Inside a robot's wrist, this gear takes the tool's drive from a central shaft to a short pinion shaft beside it.

Measured from the pinion shaft's open end:
- Seat 18.03 mm across and 16 mm long, up to a 25 mm shoulder. A 5 × 5 × 12 mm key is sunk 3 mm; the shaft's end has an M6 thread.
- A 38 mm nut turns with the shaft and starts at 17 mm. Fixed screw heads, 34 mm from the axis, start at 18 mm.
- The driving gear has module 1.5, 27 teeth, 20°, and covers the first 14 mm. Its axis is 57 mm away and can't be adjusted.
- The pocket round the gear is 80 mm across. Only the open face can be reached, for fitting and for removal.
- Up to 80 N m both ways, in oil.

Yearly need: 1,000.

57 mm centres at module 1.5 make 76 teeth in all, so this gear has 49 and measures 76.5 mm over the tips, inside the 80 mm pocket.

The rim is 14 mm wide, like its mate. A 30 mm boss, 2 mm high, meets the shoulder and holds the rim 3 mm clear of the nut and 4 mm clear of the screw heads that it passes over.

At 80 N m the tooth force is 80 / 0.03675 = 2,180 N, or roughly 250 MPa at the tooth root. That calls for case-hardened 16MnCr5. The 18 mm bore grips with 0.03 mm of interference, backed by the key.

A puller can't get behind the gear. Two M6 threads through the rim, on a 44 mm circle, pull it off again.

Since the centres are fixed, the teeth are cut for 0.15 mm of play. Gears that run true then bind only if the centres are 0.2 mm short, which leaves room for the run-out of unground flanks. Only the bore is ground.

The part in CadQuery (millimetres):

```python
"""Axis 6 input gear."""

from math import acos, cos, degrees, pi, radians, sin, tan
import cadquery as cq

EDGE = 0.5  # lead-in on seats and shaft ends
PLAY = 0.15  # of a mesh at its drawn centres
PRESSURE = radians(20)

MODULE, COUNT, WIDTH = 1.5, 49, 14
TIP = MODULE * (COUNT + 2)
BOSS, BOSS_LENGTH = 30, 2
BORE = 18
LENGTH = WIDTH + BOSS_LENGTH

KEY = (5, 5, 12)
KEY_DEPTH = 3
PULLER_RING, PULLER = 44, 6


def polar(r, angle):
    return r * cos(radians(angle)), r * sin(radians(angle))


def half_tooth(r):
    """Half the angle that an involute tooth spans at radius r."""
    involute = lambda a: tan(a) - a
    at_pitch = (pi / 2 - PLAY / 2 / MODULE) / COUNT
    return at_pitch + involute(PRESSURE) - involute(acos(min(1, MODULE * COUNT / 2 * cos(PRESSURE) / r)))


def spur_outline():
    """Involute teeth, the first of them on +x."""
    root, tip = TIP / 2 - 2.25 * MODULE, TIP / 2

    def at(k, share, side):
        r = root + share * (tip - root)
        return polar(r, 360 * k / COUNT + side * degrees(half_tooth(r)))

    outline = cq.Workplane("XY").moveTo(*at(0, 0, -1))
    for k in range(COUNT):
        if k:
            outline = outline.lineTo(*at(k, 0, -1))
        outline = (
            outline
            .threePointArc(at(k, 0.1, -1), at(k, 0.3, -1))
            .threePointArc(at(k, 0.6, -1), at(k, 1, -1))
            .lineTo(*at(k, 1, 1))
            .threePointArc(at(k, 0.6, 1), at(k, 0.3, 1))
            .threePointArc(at(k, 0.1, 1), at(k, 0, 1))
        )
    return outline.close()


# Toothed rim with its boss
gear = (
    spur_outline().extrude(WIDTH)
    .faces(">Z").workplane(origin=(0, 0, 0))
    .circle(BOSS / 2).extrude(BOSS_LENGTH)
    .faces(">Z").edges().chamfer(EDGE)
)

# Bore with a lead-in at both ends
gear = (
    gear.faces(">Z").workplane(origin=(0, 0, 0)).hole(BORE)
    .edges("%CIRCLE").filter(lambda e: abs(e.radius() - BORE / 2) < 1e-4)
    .chamfer(EDGE)
)

# Keyway
keyway_top = BORE / 2 - KEY_DEPTH + KEY[1] + 0.3
gear = gear.cut(cq.Workplane("XY").box(keyway_top, KEY[0], LENGTH, centered=(False, True, False)))

# Puller holes
pullers = cq.Workplane("XY").polarArray(PULLER_RING / 2, 90, 360, 2).circle(PULLER / 2).extrude(WIDTH)
result = gear.cut(pullers)
```
